Two people carry a full cooking pot by a pair of these, one on each side, so 2,000 are needed a year. Each swings in two fixed eyes with 18 mm bores on one level line, 161 mm between centres and about 12 mm thick. Each eye is on a bracket of its own, which is slipped onto the handle's end before it is riveted to the pot. The eyes' facing cheeks are 149 mm apart on that line and close in toward the pot by 16° on each side. From the line's middle, the pot's wall is 30 mm behind and its rim's top 48 mm up. The round rim comes within 3 mm of the upright plane through the line at the middle, and 9 mm at 60 mm to either side. Raised upright, it needs a hand opening 90 mm wide and reaching 40 mm above the rim. It lifts 595 N, must take 1.5 times that without bending for good, must stay in its eyes and works among soot.

An open ring with its ends turned outward can hang beside the wall and stand upright past the rim. Its centre line, 63 mm in radius, gives a 106 mm opening that reaches 50 mm above the rim, but only 25 mm at the edges of a 90 mm hand.

The bar is 20 mm deep in the plane of the ring, where the lift bends it, and 15 mm thick, which lets it pass the rim. At 1.5 times the load, the grip's middle sees 446 N × 80.6 mm / 656 mm³ = 55 MPa, or about 64 with the curvature. Cast A356 yields near 90.

The 14 mm pivots leave room for soot. Knuckles 26 mm across cannot enter the eyes, and their shoulders, 140 mm apart, limit the side play to 1 or 2 mm. Gravity die casting makes it in one piece, parted in the ring's plane and fed at the knuckles, away from the hand.

The part in CadQuery (millimetres):

```python
"""Handle."""

from math import acos, cos, radians, sin, tan
import cadquery as cq

DRAFT = 2
BAR_T = 15
BAR_W = 20  # in the plane of the ring, in which the lift bends it
RING_R, RING_DROP = 63, 44  # centre line, and its centre below the pivots; round from the side
ELBOW_R = 12
KNUCKLE_D, KNUCKLE_L, KNUCKLE_R = 26, 25, 11  # at each end of the ring, wider than the eye's bore
KNUCKLE_TOP = 11  # its feeder is sawn off here
SHOULDER_SPAN, SHOULDER_R = 140, 2  # the knuckles' shoulders meet the lugs and keep the handle between them
PIVOT_D, PIVOT_END_R = 14, 4
HANDLE_SPAN = 194

gap = acos((RING_DROP - ELBOW_R) / (RING_R + ELBOW_R))  # half of the ring's opening
pivot = (HANDLE_SPAN - SHOULDER_SPAN) / 2
lean = (KNUCKLE_D - PIVOT_D) / 2 * tan(radians(2 * DRAFT))  # the shoulder is a flat cone, and so leaves the die

ring = (
    cq.Workplane("YZ")
    .moveTo(0, -RING_DROP - RING_R)
    .threePointArc(
        (RING_R * cos(gap / 2), -RING_DROP - RING_R * sin(gap / 2)),
        (RING_R * sin(gap), -RING_DROP + RING_R * cos(gap)),
    )
    .tangentArcPoint(((RING_R + ELBOW_R) * sin(gap), 0), relative=False)
    .wire()
)
bar = (
    cq.Workplane("XZ", origin=(0, 0, -RING_DROP - RING_R))
    .slot2D(BAR_W, BAR_T, 90)
    .sweep(ring, transition="transformed")
)

dome, edge = (-KNUCKLE_L, KNUCKLE_D / 2), (0, KNUCKLE_D / 2)
root, tip = (lean, PIVOT_D / 2), (pivot, PIVOT_D / 2)
end = cq.Sketch().polygon([(-KNUCKLE_L, 0), (pivot, 0), tip, root, edge, dome, (-KNUCKLE_L, 0)])
for corner, radius in ((dome, KNUCKLE_R), (edge, SHOULDER_R), (root, SHOULDER_R), (tip, PIVOT_END_R)):
    end = end.vertices(cq.selectors.NearestToPointSelector((*corner, 0))).fillet(radius).reset()
knuckle = (
    cq.Workplane("YZ", origin=(0, SHOULDER_SPAN / 2, 0))
    .placeSketch(end)
    .revolve(360, (0, 0, 0), (1, 0, 0))
)

# the bar enters the knuckle from below
joint = cq.selectors.BoxSelector(
    (-KNUCKLE_D / 2, SHOULDER_SPAN / 2 - KNUCKLE_L, -KNUCKLE_D / 2 - 1),
    (KNUCKLE_D / 2, SHOULDER_SPAN / 2, 0),
    boundingbox=True,
)
handle = (
    bar.union(knuckle)
    .edges(joint)
    .fillet(SHOULDER_R)
    .cut(
        cq.Workplane("XY", origin=(0, 0, KNUCKLE_TOP))
        .box(2 * KNUCKLE_D, 2 * HANDLE_SPAN, KNUCKLE_D, centered=(True, True, False))
    )
    .mirror("XZ", union=True)
)

result = handle
```
